- Job: join a drone's lift motor to its arm, and house the speed controller under it.
- Datum: rotor axis z; arm axis x at z = 0, the arm arriving from -x.
- Arm: tube 35 mm outside, 32 inside, ending at x = -53.5, with a 4.1 mm hole below at x = -79. A separate half-clamp closes over it with four M3 screws at x = -88 and -70, y = ±23.5.
- Motor above: 88 mm across, four M4 threads on a 44 mm circle at 45°. Its three 3 mm leads come down at x = 32.5.
- Cover below: 88 mm disc with four M3 screws on a 77 mm circle at 45°. It carries the controller, 44 × 34 mm with ears to 58 mm across y, whose top is 13.5 mm above the cover's rim.
- A plug 15.5 × 8.2 mm passes between housing and tube. Afterwards a slit rubber bush shuts its way round the leads, and another shuts the phase leads' way.
- Lamp: 20 × 14 mm, glued under the saddle at x = -65.5 to -45.5. Its 1.5 mm lead goes up at x = -48.
- Loads: 120 N upward on the rotor axis, 4.5 N m about it.
- Spray mist. 1,200 a year.

Thrust has to pass from the motor's screws to the tube, so cup and half-saddle are one piece, milled from 6061-T6 and anodised. A joint between them would sit where the load passes.

The cup is 88 mm across like the motor and open below, so its pocket is cut from one side. It is 19 mm deep, which leaves 5.5 mm above the controller: 2.2 mm for the heads of the motor's screws, and 3.3 mm of air. The phase leads rise past the controller's end. Walls are 2 mm, and the ceiling under the motor is 3 mm. Four 9 mm bosses run the full depth and are tapped 10 mm deep for the cover's screws.

The saddle supports 43.5 mm of tube. Thrust levers about the tube's end, so the pair of clamp screws at x = -88 takes 120 × 53.5 / 34.5 = 186 N, little for two M3. A pressed 4 mm dowel stops the tube from turning or pulling out.

An 18 mm hole lets the plug through the end wall. A 12 mm hole in the ceiling passes the phase leads. The rubber bushes in both keep the mist out. A 3 mm hole takes the lamp's lead up into the plug's way, and the lamp covers its mouth.

CAD program (FreeCAD, mm):

```python
"""Motor mount. A cup for the speed controller, with the motor on its ceiling and a saddle for the arm."""

import math
import FreeCAD as App
import Part
from FreeCAD import Vector

SIDES = (1, -1)
CLEAR = {3: 3.4, 4: 4.5, 5: 5.5}  # clearance holes
PITCH = {2.5: 0.45, 3: 0.5, 4: 0.7, 5: 0.8, 6: 1}


def polar(radius, degrees):
    return radius * math.cos(math.radians(degrees)), radius * math.sin(math.radians(degrees))


def ring_of(diameter, count, start=0):
    return [polar(diameter / 2, start + 360 * k / count) for k in range(count)]


CLAMP_GAP = 0.5
DOWEL_D = 4
PRESS = 0.02
TUBE_D = 35
POD_D, POD_Z, POD_WALL, POD_CEILING = 88, (-13, 9), 2, 3
POD_BOLTS, POD_BOSS_D, POD_BOSS_BLEND = ring_of(77, 4, 45), 9, 5.5
SADDLE_X, TUBE_END_X, STOP_X, SADDLE_D, SADDLE_W, SADDLE_FLANGE, SADDLE_KEEL = -97, -53.5, -45.5, 41, 54, 6, 20
SADDLE_BOLTS = [(x, s * 23.5) for x in (-88, -70) for s in SIDES]
SADDLE_DOWEL_X = -79
NECK_BLEND, POD_BOLT_DEPTHS = 6.5, (10, 13)  # tapped, drilled
WIRE_WAY_D, WIRE_WAY_Z, LAMP_X, LAMP_HOLE = 18, -2.5, -48, 3  # an XT60 plug passes the way
PHASE_AT = (32.5, 0)
PHASE_HOLE = 12
WAY_FLAT_X = -41
MOTOR_BOLTS = ring_of(44, 4, 45)


def both_sides(half):
    """An outline from its right half."""
    return [*half, *((-x, y) for x, y in reversed(half))]


def rod(start, way, diameter, length):
    return Part.makeCylinder(diameter / 2, length, Vector(*start), Vector(*way))


def block(xs, ys, zs):
    return Part.makeBox(xs[1] - xs[0], ys[1] - ys[0], zs[1] - zs[0], Vector(xs[0], ys[0], zs[0]))


def arc(centre, radius, start, end):
    """An arc at the pod's rim, between two directions in degrees."""
    points = []
    for degrees in (start, (start + end) / 2, end):
        x, y = polar(radius, degrees)
        points.append(Vector(centre[0] + x, centre[1] + y, POD_Z[0]))
    return Part.Arc(*points).toShape()


def collar_section():
    """The saddle's section, with flat cheeks and a keel. Its round top is left only at the end, where the tube stops."""
    r, shoulder = SADDLE_D / 2, Vector(SADDLE_W / 2, -CLAMP_GAP, 0)
    tangent = polar(r, math.degrees(math.atan2(shoulder.y, shoulder.x) + math.acos(r / shoulder.Length)))
    outline = both_sides([tangent, (shoulder.x, shoulder.y), (SADDLE_W / 2, -CLAMP_GAP - SADDLE_FLANGE), (SADDLE_KEEL / 2, -r)])
    points = [Vector(SADDLE_X, y, z) for y, z in outline]
    edges = [Part.makeLine(a, b) for a, b in zip(points, points[1:])]
    edges.append(Part.Arc(points[-1], Vector(SADDLE_X, 0, r), points[0]).toShape())
    return Part.Face(Part.Wire(edges))


def pod_plan():
    r, side, z = POD_D / 2, SADDLE_W / 2, POD_Z[0]
    neck_y = side + NECK_BLEND
    neck_x = -math.sqrt((r + NECK_BLEND) ** 2 - neck_y ** 2)
    lean = math.degrees(math.atan2(neck_y, -neck_x))
    return Part.Face(Part.Wire([
        Part.makeLine(Vector(STOP_X, -side, z), Vector(neck_x, -side, z)),
        arc((neck_x, -neck_y), NECK_BLEND, 90, lean),
        arc((0, 0), r, lean - 180, 180 - lean),
        arc((neck_x, neck_y), NECK_BLEND, -lean, -90),
        Part.makeLine(Vector(neck_x, side, z), Vector(STOP_X, side, z)),
        Part.makeLine(Vector(STOP_X, side, z), Vector(STOP_X, -side, z)),
    ]))


def pod_room():
    r, boss_r = POD_D / 2 - POD_WALL, POD_BOSS_D / 2
    blend_at, apart = r - POD_BOSS_BLEND, boss_r + POD_BOSS_BLEND
    edges = []
    for x, y in POD_BOLTS:
        reach, turn = math.hypot(x, y), math.degrees(math.atan2(y, x))
        swing = math.degrees(math.acos((blend_at ** 2 + reach ** 2 - apart ** 2) / (2 * blend_at * reach)))
        across, out = polar(blend_at, swing)
        lean = math.degrees(math.atan2(out, reach - across))  # from the blend's centre to the boss
        edges += [
            arc(polar(blend_at, turn - swing), POD_BOSS_BLEND, turn - swing, turn + lean),
            arc((x, y), boss_r, turn + 180 + lean, turn + 180 - lean),
            arc(polar(blend_at, turn + swing), POD_BOSS_BLEND, turn - lean, turn + swing),
            arc((0, 0), r, turn + swing, turn + 360 / len(POD_BOLTS) - swing),
        ]
    return Part.Face(Part.Wire(edges))


mount = pod_plan().extrude(Vector(0, 0, POD_Z[1] - POD_Z[0]))
mount = mount.fuse(collar_section().extrude(Vector(STOP_X - SADDLE_X, 0, 0))).removeSplitter()

room = pod_room().extrude(Vector(0, 0, POD_Z[1] - POD_CEILING - POD_Z[0]))
room = room.cut(block((WAY_FLAT_X - POD_WALL, WAY_FLAT_X), (-POD_D / 2, POD_D / 2), POD_Z))

cuts = [
    block((SADDLE_X, TUBE_END_X), (-SADDLE_W, SADDLE_W), (-CLAMP_GAP, SADDLE_D)),
    rod((SADDLE_X, 0, 0), (1, 0, 0), TUBE_D, TUBE_END_X - SADDLE_X),
    room,
    rod((TUBE_END_X, 0, WIRE_WAY_Z), (1, 0, 0), WIRE_WAY_D, WAY_FLAT_X + 0.5 - TUBE_END_X),
]
for places, d in ((MOTOR_BOLTS, CLEAR[4]), ([PHASE_AT], PHASE_HOLE)):
    for x, y in places:
        cuts.append(rod((x, y, POD_Z[1]), (0, 0, -1), d, POD_CEILING))
for x, y in POD_BOLTS:
    for d, depth in zip((3, 3 - PITCH[3]), POD_BOLT_DEPTHS):
        cuts.append(rod((x, y, POD_Z[0]), (0, 0, 1), d, depth))
for x, y in SADDLE_BOLTS:
    cuts.append(rod((x, y, 0), (0, 0, -1), 3, SADDLE_D))
for x, d in ((SADDLE_DOWEL_X, DOWEL_D - PRESS), (LAMP_X, LAMP_HOLE)):
    cuts.append(rod((x, 0, WIRE_WAY_Z), (0, 0, -1), d, SADDLE_D))

for tool in cuts:
    mount = mount.cut(tool)

result = mount.removeSplitter()
Part.show(result)
```
